Design the vertical shaft that takes drive for the tail rotor from a helicopter's main gear wheel.

Heights are from the top of the lower bearing deck, up positive. Two 6001 bearings (bore 12) hold the shaft, from −8 to 0 and from 30 to 38. The shaft is put in from above, through the lower bearing already in its seat. The acetal main wheel has 80 teeth of module 2, 20 mm wide, centred at 16; its axis is 97 mm away. At the bottom a bought mitre gear with an 8 mm bore reaches from −66.5 to −50. Its upper end must stop at −50 to set the mesh, and a 2.5 mm spring pin crosses it at −55.

It turns at 6,120 rpm and passes 1.2 N m, in a dusty place. One per machine, 100 a year.

A centre distance of 97 mm with an 80-tooth wheel of module 2 fixes the pinion at 17 teeth. I cut it in one piece with the shaft, which saves a joint and keeps the teeth true to the journals.

The shaft is turned from 16MnCr5, hobbed, case-hardened on the teeth and ground on the journals. Hard, smooth teeth wear the acetal wheel least. The tooth force is only 1.2 / 0.017 = 71 N, so a 14 mm face is enough and stays inside the wheel's 20 mm.

Everything below the pinion's collar must pass the 12 mm bearing. Below the journal the shaft drops to 11.5 mm, so it slides through freely, and then to 8 mm for the mitre gear. The step at −50 is the gear's stop. Collars of 16.5 mm bear on both inner rings and fix the shaft's height.

CAD program (build123d, mm):

```python
"""Takeoff shaft."""

import math
from build123d import *

X = Vector(1, 0, 0)
Z = Vector(0, 0, 1)


def sin(degrees):
    return math.sin(math.radians(degrees))


def cos(degrees):
    return math.cos(math.radians(degrees))


BEARING = {"688": (8, 16, 5), "6800": (10, 19, 5), "6801": (12, 21, 5), "6000": (10, 26, 8), "6001": (12, 28, 8),
           "6002": (15, 32, 9), "6807": (35, 47, 7)}  # bore, outside, width
MODULE = 2
PINION_TEETH = 17
BACKLASH = 0.1
LOWER_DECK_Z = 524
LOWER_DECK_T = 10
POST_H = 30
FLOOR_Z = LOWER_DECK_Z + LOWER_DECK_T  # top of the lower deck, where the shaft has its z = 0
WHEEL_Z = 550
MITRE_BACK = 24
MITRE_PIN = 19
BOOM_Z = 460
TAIL_SHAFT_D = 8


def rounded(points, radii, closed):
    """A wire through points, each corner rounded by its radius."""
    edges, corners = [], []
    for k, (p, r) in enumerate(zip(points, radii)):
        if not r or not closed and k in (0, len(points) - 1):
            corners.append((p, None, p))
            continue
        a, b = (points[k - 1] - p).normalized(), (points[(k + 1) % len(points)] - p).normalized()
        half = a.get_angle(b) / 2
        reach = r * cos(half) / sin(half)
        corners.append((p + a * reach, p + (a + b).normalized() * (r / sin(half) - r), p + b * reach))
    for k, (start, middle, end) in enumerate(corners):
        if middle is not None:
            edges.append(Edge.make_three_point_arc(start, middle, end))
        if (closed or k < len(corners) - 1) and (corners[(k + 1) % len(corners)][0] - end).length > 1e-6:
            edges.append(Edge.make_line(end, corners[(k + 1) % len(corners)][0]))
    return Wire(edges)


def outline(corners, radius=0, plane=Plane.XY):
    """A face from corners (x, y) or (x, y, own radius); it looks along the plane's normal."""
    if sum(a[0] * b[1] - b[0] * a[1] for a, b in zip(corners, [*corners[1:], corners[0]])) < 0:
        corners = corners[::-1]
    return plane * Face(rounded([Vector(c[0], c[1]) for c in corners], [c[2] if len(c) > 2 else radius for c in corners], True))


def edged(profile):
    """A lathe profile of (diameter, z) or (diameter, z, chamfer), with the chamfers drawn out. It starts and ends on a face."""
    points = []
    for k, (d, z, *chamfered) in enumerate(profile):
        if not chamfered:
            points.append((d, z))
            continue
        c = chamfered[0]  # negative in a bore
        for other in (k - 1, k + 1):
            if 0 <= other < len(profile):
                way = Vector((profile[other][0] - d) / 2, profile[other][1] - z).normalized() * abs(c)
                points.append((d + 2 * way.X, z + way.Y))
            else:
                points.append((d - 2 * c, z))
    return points


def turning(outside, inside=None):
    """Half the section of a turned piece, to revolve about z."""
    outer = edged(outside)
    inner = edged(inside) if inside else [(0, outer[0][1]), (0, outer[-1][1])]
    points = [(d / 2, z) for d, z in outer + inner[::-1]]
    return outline([p for p, q in zip(points, points[1:] + points[:1]) if p != q], plane=Plane.XZ)


def drill(d, depth, points, way=Z):
    """Holes from points on a face that looks along way."""
    add([Solid.make_cylinder(d / 2, depth, Plane(Vector(p), z_dir=-way)) for p in points], mode=Mode.SUBTRACT)


def involute_wheel(teeth, z, backlash=BACKLASH):
    """Spur teeth of 20 degrees, one of them on +x."""
    pitch = MODULE * teeth / 2
    base, root, tip = pitch * cos(20), pitch - 1.25 * MODULE, pitch + MODULE

    def half_angle(r):
        roll = math.acos(min(base / r, 1))
        return 90 / teeth + math.degrees(math.tan(math.radians(20)) - math.tan(roll) + roll - backlash / 2 / pitch) - 20

    low = max(base, root + 0.4 * MODULE)
    flank = [(r, half_angle(r)) for r in (low + (tip - low) * k / 5 for k in range(6))]
    foot = (root, flank[0][1] + math.degrees(0.2 * MODULE / root))
    edges = []
    for k in range(teeth):
        def point(r, angle):
            return Vector(r * cos(k * 360 / teeth + angle), r * sin(k * 360 / teeth + angle), z)

        rising, falling = ([point(r, side * a) for r, a in [foot, *flank]] for side in (-1, 1))
        edges += [Edge.make_line(*rising[:2]), Edge.make_spline(rising[1:]), Edge.make_three_point_arc(rising[-1], point(tip, 0), falling[-1]),
                  Edge.make_spline(falling[:0:-1]), Edge.make_line(falling[1], falling[0]),
                  Edge.make_three_point_arc(falling[0], point(root, 180 / teeth), point(root, 360 / teeth - foot[1]))]
    return Face(Wire(edges))


JOURNAL, COLLAR = 12, 16.5
SHAFT_TOP = [(COLLAR, POST_H), (JOURNAL, POST_H), (JOURNAL, POST_H + BEARING["6001"][2], 0.5)]
PINION_D = MODULE * (PINION_TEETH + 2)
PINION_Z = WHEEL_Z - FLOOR_Z
TAKEOFF_FACE = 14


def pinion_blank(face):
    low, high = PINION_Z - face / 2, PINION_Z + face / 2
    return [(JOURNAL, 0), (COLLAR, 0), (COLLAR, low - 1), (COLLAR + 2, low), (PINION_D, low), (PINION_D, high), (COLLAR + 2, high), (COLLAR, high + 1), *SHAFT_TOP]


TAKEOFF_APEX = BOOM_Z - FLOOR_Z
TAKEOFF = [(TAIL_SHAFT_D, TAKEOFF_APEX + 9, 0.5), (TAIL_SHAFT_D, TAKEOFF_APEX + MITRE_BACK), (11.5, TAKEOFF_APEX + MITRE_BACK), (11.5, -10),
           (JOURNAL, -9), *pinion_blank(TAKEOFF_FACE)]


def pinion_shaft(profile, face):
    with BuildPart() as shaft:
        revolve(turning([p for p in profile if p[0] != PINION_D]), Axis.Z)
        extrude(involute_wheel(PINION_TEETH, PINION_Z - face / 2), face, Z)
    return shaft.part


with BuildPart() as shaft:
    add(pinion_shaft(TAKEOFF, TAKEOFF_FACE))
    drill(2.5, TAIL_SHAFT_D, [(TAIL_SHAFT_D / 2, 0, TAKEOFF_APEX + MITRE_PIN)], X)

result = shaft.part
```
